Each end of an air cylinder hangs in a fork, and needs a pin that can be taken out for service. The fork is 26 mm wide over two 6 mm thick ears with 6 mm holes; between them sit the cylinder's 9 mm wide eye, bored 6 mm, and two loose spacers. The cylinder pushes and pulls with up to 113 N while the eye swings some 10° at the rear and further at the crank. The pin must stay in without tools or threads that can work loose, in rooms where it is wiped and never oiled. Twenty a year.

The load is small. Taken at mid-span between the ears' middles, 20 mm apart, 113 N bends the pin with 0.57 N m, or 27 MPa at 6 mm diameter. Stainless 303 is ample, turns cleanly and needs no plating that would wear off in the eye.

The shank is 5.96 mm, so it slides through ears and eye by hand. A head 10 mm across and 2 mm thick stops it on one side. On the other, an E-clip snaps into a groove 5 mm in diameter and 0.8 mm wide. The groove starts 26.2 mm from the head, which leaves 0.2 mm over the fork's width, so the clip goes on without force. The shank ends at 29 mm; that leaves 1.5 mm of full diameter outside the groove to hold the clip, and a 0.5 mm chamfer to find the holes.

CAD program (FreeCAD, mm):

```python
"""Pivot pin."""

import FreeCAD as App
import Part
from FreeCAD import Vector

LEAD = 0.5  # lead-in chamfer
FORK_W = 26
PIN_D = 6
PIN_PLAY, PIN_HEAD_D, PIN_HEAD_T, PIN_END = 0.04, 10, 2, 3
CLIP_GROOVE_D, CLIP_GROOVE_W, CLIP_GAP = 5, 0.8, 0.2  # DIN 6799 5


def pivot_pin_profile():
    r, head, groove, end = (PIN_D - PIN_PLAY) / 2, PIN_HEAD_D / 2, FORK_W + CLIP_GAP, FORK_W + PIN_END
    return [(0, -PIN_HEAD_T), (head - 0.3, -PIN_HEAD_T), (head, 0.3 - PIN_HEAD_T), (head, 0), (r, 0), (r, groove), (CLIP_GROOVE_D / 2, groove), (CLIP_GROOVE_D / 2, groove + CLIP_GROOVE_W),
            (r, groove + CLIP_GROOVE_W), (r, end - LEAD), (r - LEAD, end), (0, end)]


profile = pivot_pin_profile()
points = [Vector(x, 0, z) for x, z in profile]
face = Part.Face(Part.makePolygon(points + points[:1]))

result = face.revolve(Vector(0, 0, 0), Vector(0, 0, 1), 360)
Part.show(result)
```
